The load chain of a lever hoist runs down past one of the bolts that hold its side plates together. This part keeps the chain from scraping along that bolt.

- The bolt is 14 mm thick, and the side plates stand 50 mm apart.
- The chain has 9 mm wire and links 30 mm wide, every second one edge-on to the bolt.
- When the hoist hangs empty, its body tilts and the chain bends lightly round the bolt.
- Under load the body swings until the chain hangs straight between the hooks. The chain's middle then passes about 25.5 mm from the bolt's axis on average, at times nearer as links run into the sheave, and should be pushed aside as little as possible.
- Dust and splashes reach it, and it gets no regular greasing.

One goes into each hoist, 6,000 a year.

A chain that slides over a fixed bolt wears a notch into it; a loose sleeve turns with the chain instead. A plain length of drawn tube does this, so it is sawn off and tumbled, with no machining.

The loaded chain limits the outside. On average its edge-on links come within 25.5 - 15 = 10.5 mm of the bolt's axis. At 18 mm across, the sleeve is then about 1.5 mm clear of them, and it rolls along when the chain sways nearer.

The 1.8 mm wall leaves a 14.4 mm bore, which is 0.4 mm of play on the bolt, enough to turn with some dirt in it. The length of 49.4 mm leaves 0.6 mm between the plates.

The links are hard and strike it on their edges, so it is 16MnCr5, carburised to 58 HRC. The case is 0.3 mm deep from each side and leaves 1.2 mm of tough core. It is blackened.

The model, in FreeCAD:

```python
"""Stay sleeve."""

import FreeCAD as App
import Part
from FreeCAD import Vector

GAP = 25
SLEEVE_D, SLEEVE_WALL, FREE_HALF = 18, 1.8, GAP - 0.3  # the sleeve rolls on the stay bolt that the load chain passes

bore = SLEEVE_D - 2 * SLEEVE_WALL
outside = SLEEVE_D
length = 2 * FREE_HALF

result = Part.makeCylinder(outside / 2, length).cut(Part.makeCylinder(bore / 2, length))
Part.show(result)
```
